- A drive sits on a sliding plate, which has to be pushed toward a gear rack by fractions of a millimetre and held there. This part carries the M8 screw that does the pushing.
- Datum: midpoint between two M6 threads, 36 mm apart, in the machine plate that the part sits on; y points away from the sliding plate.
- The sliding plate is 12 mm thick and lies on the same surface. Its edge is at y = -12, ±2 mm.
- On one of the machine's two drives, the machine plate ends at y = 14. On the other it runs on, and a rib stands across it from y = 28.
- The pushing screw must be lockable and reachable from the +y side.
- Load: up to 2.5 kN along y from the gear teeth.
- Indoors, dust. 60 a year.

A piece of bright square bar does this: 16 × 16 mm, sawn 56 mm long, in S235. Bright bar is flat enough to sit on as it comes.

The M8 thread runs across the middle, 8 mm above the seat. The screw then covers 4 to 12 mm in height and lands wholly on the 12 mm edge of the sliding plate. Sixteen millimetres of thread is twice the screw's diameter, and the flat back face takes a lock nut. With a hexagon screw M8 × 30, the head ends at y = 25.3 at most, short of the rib.

On a plain machine plate there is no room to tighten that nut: its axis is 8 mm above the plate, and a 13 mm spanner needs about 15 mm to swing. Where the plate runs on, the same goes for the screw's head. The screw can't sit higher, or it would miss part of the sliding plate's edge. So the designer of the machine plates is asked for a pocket behind each block, milled before the blocks are fitted: 40 mm wide and 8 mm deep, from y = 8 to the plate's edge or the rib, with corner radii of 5 mm at most. That gives the spanner 16 mm.

The block reaches 8 mm either way from its centre line. That leaves at least 2 mm to the sliding plate and 6 mm to the machine plate's edge.

Two 6.6 mm holes, 36 mm apart, hold it down, with over 10 mm of steel between them and the thread. Without any friction, 2,500 N over two M6 stress areas of about 20 mm² each is 63 MPa in shear.

CAD program (CadQuery, mm):

```python
"""Jack block."""

import cadquery as cq


def row(count, pitch, middle=0):
    return [middle + (k - (count - 1) / 2) * pitch for k in range(count)]


CLEAR = {4: 4.5, 5: 5.5, 6: 6.6, 8: 9, 10: 11, 12: 13.5}
JACK_L = 56
JACK_W = 16
JACK_H = 16
JACK_AXIS = 8
JACK_SCREWS = row(2, 36)

block = (
    cq.Workplane("XY")
    .box(JACK_L, JACK_W, JACK_H, centered=(True, True, False))
    .faces(">Z")
    .workplane(origin=(0, 0, JACK_H))
    .pushPoints([(x, 0) for x in JACK_SCREWS])
    .hole(CLEAR[6])
)
block = block.cut(
    cq.Workplane("XZ", origin=(0, 0, JACK_AXIS)).circle(8 / 2).extrude(JACK_W / 2, both=True)
)

result = block
```
